Two tubular rods keep a robot's wrist level. This is the end piece that joins a rod to its pivot; there are four in a robot, 2,400 a year.

- The rod is a steel tube, 55 mm outside with an 8 mm wall. It leaves at right angles to the pivot and ends 205 mm from the pivot's axis.
- The pivot is an overhung 40 mm stud. From the outer face of its 13 mm flange, two taper roller bearings of 40 × 68 × 19 mm begin at 11 mm and 36 mm.
- Inside the first bearing goes a 50 × 68 × 8 mm seal. Outside the second go an 11 mm nut and an 8 mm cap.
- The part must stay 2 mm clear of that flange face.
- The rod pulls and pushes with up to 7.7 kN, and the overhung studs also bend it, for millions of cycles.
- Both pivots of a rod must end up parallel and at the right distance.

Millions of cycles at a joint with the tube point to welded steel, so the eye is sand-cast in steel. Its socket is milled first: 55.2 mm wide and 50 mm deep for the tube. The socket is 72 mm outside, which leaves an 8.4 mm rim for a 7 mm fillet weld. The pull itself is mild: 7,700 N on 1,180 mm² of tube is 6.5 MPa.

Welding distorts, so the bearing seats are bored only afterwards, with both eyes of a rod in one fixture. That sets length and parallelism together.

The eye is 72 mm wide. One seat is 28 mm deep for seal and bearing, the other 38 mm for bearing, nut and cap. The 6 mm left between them is the shoulder for both outer rings. A core hollows the socket behind the tube to 48 mm and saves weight.

The model, in build123d:

```python
"""Rod eye. The origin is on the pivot's axis, midway across the eye's width; the outer face of the stud's flange lies at y = -38."""

import math
from collections import namedtuple
from functools import cache
from build123d import *

NEAR = (0, -1, 0)
FAR = (0, 1, 0)
BACK = (1, 0, 0)
PITCH = {4: 0.7, 5: 0.8, 6: 1, 8: 1.25, 10: 1.5, 12: 1.75, 16: 2, 20: 2.5, 24: 3}  # ISO 261, coarse
Eye = namedtuple("Eye", "x y r")
Cut = namedtuple("Cut", "kind at way size depth raw pitch", defaults=(0, 0))
STOCK = 3
LEAD_IN = 1
PRESS = 0.04
GROOVE = (2.8, 1.5)
SMALL_BEARING = (40, 68, 19)
EYE_WIDTH, EYE_GAP = 72, 2
STUD_COLLAR = 11
EYE_CORE = 60
EYE_SHOULDER = 6
LID_SINK = 11.2
ROD_EYE_R = 58
TUBE, SOCKET, SOCKET_END, SOCKET_DEPTH = (55, 8), 72, 255, 50  # the tube's wall and its depth in the socket
SIDE, PLAN, FRONT = Plane.XZ, Plane.XY, Plane.YZ


def facing(at, way, turn=0):
    """A place whose z points along way; its x is the part's x, or the part's y if way lies along x."""
    return Plane(at, x_dir=(0, 1, 0) if abs(way[0]) > 0.99 else Vector(BACK) - Vector(way) * way[0], z_dir=way).location * Rot(0, 0, turn)


def outline(corners):
    """The face inside a list of corners and eyes."""
    centres, wraps = [Vector(c[0], c[1]) for c in corners], [c.r if isinstance(c, Eye) else 0 for c in corners]
    sides = []
    for k in range(len(corners)):
        following = (k + 1) % len(corners)
        span = centres[following] - centres[k]
        out = span.normalized().rotate(Axis.Z, -math.degrees(math.acos((wraps[k] - wraps[following]) / span.length)))
        sides.append((centres[k] + out * wraps[k], centres[following] + out * wraps[following]))
    turns = []
    for k, corner in enumerate(corners):
        before, after = ((b - a).normalized() for a, b in (sides[k - 1], sides[k]))
        outward = (before - after).normalized() if (before - after).length > 1e-9 else before
        if isinstance(corner, Eye):
            turns.append([sides[k - 1][1], centres[k] + outward * corner.r, sides[k][0]])
        elif len(corner) == 3:
            half = math.radians(before.get_angle(after)) / 2
            leg = corner[2] * math.tan(half)
            turns.append([centres[k] - before * leg, centres[k] - outward * corner[2] * (1 / math.cos(half) - 1), centres[k] + after * leg])
        else:
            turns.append([centres[k]])
    with BuildSketch() as sketch:
        with BuildLine():
            for k, turn in enumerate(turns):
                Line(turns[k - 1][-1], turn[0])
                if len(turn) == 3:
                    ThreePointArc(*turn)
        make_face()
    face = sketch.face()
    return face if face.normal_at().Z > 0 else -face


def oblong(length, width, r, about=(0, 0)):
    return [(about[0] + u * length / 2, about[1] + v * width / 2, *([r] if r else [])) for u, v in ((-1, -1), (1, -1), (1, 1), (-1, 1))]


def prism(corners, start, end, view=SIDE, draft=0, edge=0):
    """An outline drawn out from start to end along the view's axis, narrowing by draft, with its far edge rounded."""
    axis = Vector(*(abs(v) for v in view.z_dir))
    with BuildPart() as solid:
        extrude(outline(corners), abs(end - start), taper=draft)
        if edge:
            fillet(solid.faces().sort_by(Axis.Z)[-1].edges(), edge)
    shape = solid.part if (end - start) * axis.dot(view.z_dir) > 0 else solid.part.mirror(Plane.XY)
    return Pos(axis * start) * view.location * shape


def drum(centre, r, start, end, view=SIDE, draft=0):
    """A round boss from start to end along the view's axis."""
    axis = Vector(*(abs(v) for v in view.z_dir))
    with BuildPart() as solid:
        with BuildSketch():
            Circle(r)
        extrude(amount=abs(end - start), taper=draft)
    return facing(view.from_local_coords(tuple(centre[:2])) + axis * start, tuple(axis * math.copysign(1, end - start))) * solid.part


def turned(profile):
    """A profile of (radius, z) turned about z."""
    with BuildPart() as solid:
        revolve(Plane.XZ * outline(profile), Axis.Z)
    return solid.part


def ring(bore, outside, start, end):
    return turned([(bore / 2, start), (outside / 2, start), (outside / 2, end), (bore / 2, end)])


def drill_point(d):
    return d / 2 / math.tan(math.radians(59))


@cache
def cut_shape(kind, size, depth, raw, pitch):
    if kind == "flat":
        return prism(oblong(*size), 0, -depth, PLAN)
    r = size / 2
    if kind == "spigot":
        return turned([(r, -depth), (raw / 2, -depth), (raw / 2, 0), (r - LEAD_IN, 0), (r, -LEAD_IN)])
    if kind == "groove":
        return ring(size - GROOVE[0], size + GROOVE[0], -depth, 0)
    if kind == "countersunk":
        return turned([(0, 0), (0, -depth), (r, -depth), (r, r - LID_SINK / 2), (LID_SINK / 2, 0)])
    if kind == "thread":
        pitch = pitch or PITCH[size]
        core, drilled = r - pitch / 2, depth + 3 * pitch
        return turned([(0, 0), (0, -drilled - drill_point(2 * core)), (core, -drilled), (core, -depth), (r, -depth), (r, 0)])
    floor = -depth - (drill_point(size) if kind in ("hole", "reamed") else 0)
    mouth = [(r, -LEAD_IN), (r + LEAD_IN, 0)] if kind in ("seat", "reamed") else [(r, 0)]
    return turned([(0, 0), (0, floor), (r, -depth), *mouth])


def machine(cuts):
    """Takes the machined features out of the part that is being built."""
    for kinds in (("face", "flat"), ("seat", "recess", "spigot"), ("hole", "reamed", "thread", "countersunk", "groove")):
        shapes = [facing(c.at, c.way) * cut_shape(c.kind, c.size, c.depth, c.raw * (c.kind == "spigot"), c.pitch) for c in cuts if c.kind in kinds]
        if shapes:
            add(shapes, mode=Mode.SUBTRACT)


def faced(at, way, size, raw=0, stock=STOCK + 1):
    """The cut that leaves a finished face at this place."""
    return Cut("flat" if isinstance(size, tuple) else "face", tuple(Vector(at) + Vector(way) * stock), way, size, stock, raw)


def cored(shape, rooms, cuts):
    with BuildPart() as casting:
        add(shape)
        for room in rooms:
            add(room, mode=Mode.SUBTRACT)
        machine(cuts)
    return casting.part


def eye_core(z=0):
    return drum((0, z), EYE_CORE / 2, -EYE_WIDTH, EYE_WIDTH)


def rod_eye_shape():
    """The tube leaves along x."""
    with BuildPart() as eye:
        add(drum((0, 0), SOCKET / 2, 40, SOCKET_END + STOCK, FRONT))
        flat = prism([(0, 22), (135, 22, 30), (175, 40), (0, 40)], -50, 50, PLAN)
        add([flat, flat.mirror(SIDE)], mode=Mode.SUBTRACT)
        for side in (1, -1):
            add(prism([Eye(0, 0, ROD_EYE_R - 1), (62, -37, 40), (130, -37), (130, 37), (62, 37, 40)], 0, side * 23, draft=3))
            add(drum((0, 0), ROD_EYE_R, 0, side * 28, draft=2))
            add(drum((0, 0), 47, side * 28, side * (EYE_WIDTH / 2 + STOCK), draft=3))
    return eye.part


def rod_eye_cuts():
    """The stud comes in from the near side."""
    near, far, mouth, first = (0, -EYE_WIDTH / 2, 0), (0, EYE_WIDTH / 2, 0), (SOCKET_END, 0, 0), STUD_COLLAR + SMALL_BEARING[2] - EYE_GAP
    return [faced(near, NEAR, 100, EYE_CORE), faced(far, FAR, 100, EYE_CORE), faced(mouth, BACK, SOCKET + 6, 48), Cut("recess", mouth, BACK, TUBE[0] + 0.2, SOCKET_DEPTH, 48),
            Cut("seat", near, NEAR, SMALL_BEARING[1] - PRESS, first, EYE_CORE), Cut("seat", far, FAR, SMALL_BEARING[1] - PRESS, EYE_WIDTH - first - EYE_SHOULDER, EYE_CORE)]


def rod_eye_rooms():
    return [eye_core(), facing((0, 0, 0), BACK) * turned([(0, 140), (13, 140, 6), (24, 175), (24, SOCKET_END + 40), (0, SOCKET_END + 40)])]


@cache
def make_rod_eye():
    return cored(rod_eye_shape(), rod_eye_rooms(), rod_eye_cuts())


result = make_rod_eye()
```
